This is the round top on which a driverless cart lifts and turns a 500 kg rack. Datum: the top of the slewing ring's outer race.

The race bears from 250 to about 299 mm across and has four M10 threads on a 276 circle. Its inner race lies 5 mm lower and has eight M8 socket screws and a grease nipple on a 228 circle, all to be reached with the top in place. In the middle stands a fixed-height cap, 182 mm across, up to 9 mm above the datum; the top rises past it. The deck around has a 544 mm opening. A light dust pan with eight 4.5 mm holes on a 466 circle hangs underneath.

The rack rests a flat steel plate on it, with its centre of mass up to 100 mm off centre, and the upper face belongs 9 mm above the datum. The M10 bolts' flat heads, 28 mm across and 5 high, stand on that face and locate the rack in holes of its plate. Turning torque peaks at 176 N m. Yearly quantity 300.

Both faces must be flat, one for the ring and one for the rack, so I start from 12 mm S235 plate and face both sides to leave 9; 10 mm plate would leave only 0.5 a side, too little for its bow and its thickness tolerance. It is laser-cut first and levelled to within 1 mm, then milled round, since it is too large for the lathe. At 536 mm it leaves 4 mm all round in the deck's opening, and the 186 mm bore clears the cap by 2.

If the rack bears on four places of the rim, 118 mm outside the ring, and is 100 mm off centre, the nearest place takes 1/4 + 100/536 = 44 % of the load, or 2140 N. If 200 mm of plate shares it, the stress is about 94 MPa, and S235 yields at 235.

Four 10.2 mm holes on 276 take the bolts. Four more on 228 let a key or a grease gun through to the inner race as the top is turned. Between them are four M8 threads for jacking it off the ring. The dust pan's eight M4 threads are blind, 5 mm deep, so the upper face stays closed. It is blackened, which adds no thickness.

CAD program (CadQuery, mm):

```python
"""Table."""

from math import cos, radians, sin, tan
import cadquery as cq

TABLE_D = 536
TABLE_T = 9
TABLE_BORE = 186
TABLE_ANGLE = 27
TABLE_BOLT_PCD = 276
TABLE_HOLE_PCD = 228
DUST_PCD = 466
DUST_THREAD = 5
PITCH = {3: 0.5, 4: 0.7, 5: 0.8, 6: 1, 8: 1.25, 10: 1.5, 16: 2}


def polar(r, angle):
    return r * cos(radians(angle)), r * sin(radians(angle))


def circle_of(d, count, start=0):
    return [polar(d / 2, start + 360 * k / count) for k in range(count)]


RING_BOLTS, TABLE_BOLTS = circle_of(TABLE_HOLE_PCD, 8, TABLE_ANGLE), circle_of(TABLE_BOLT_PCD, 4, TABLE_ANGLE)
JACK_HOLES = RING_BOLTS[::2]
ACCESS_HOLES = RING_BOLTS[1::2]
DUST_SCREWS = circle_of(DUST_PCD, 8)


def turned(profile):
    """Revolves (radius, z) points about z."""
    return cq.Workplane("XZ").polyline(profile).close().revolve(360, (0, 0), (0, 1))


def point_length(d):
    return d / 2 / tan(radians(59))


def blind_thread(d, depth):
    """A tapped hole going up from z = 0, drilled two pitches deeper; it ends in the drill's point."""
    core, floor = round(d - PITCH[d] + 0.01, 1) / 2, depth + 2 * PITCH[d]
    return turned([(0, 0), (d / 2, 0), (d / 2, depth), (core, depth), (core, floor), (0, floor + point_length(2 * core))])


table = (
    cq.Workplane("XY")
    .circle(TABLE_D / 2)
    .circle(TABLE_BORE / 2)
    .extrude(TABLE_T)
    .faces(">Z")
    .edges()
    .chamfer(1)
)
for points, d in ((TABLE_BOLTS + ACCESS_HOLES, 10.2), (JACK_HOLES, 8)):
    table = table.pushPoints(points).circle(d / 2).cutThruAll()

dust_thread = blind_thread(4, DUST_THREAD).val()
table = table.cut(
    cq.Workplane("XY").pushPoints(DUST_SCREWS).eachpoint(lambda loc: dust_thread.moved(loc))
)

result = table
```
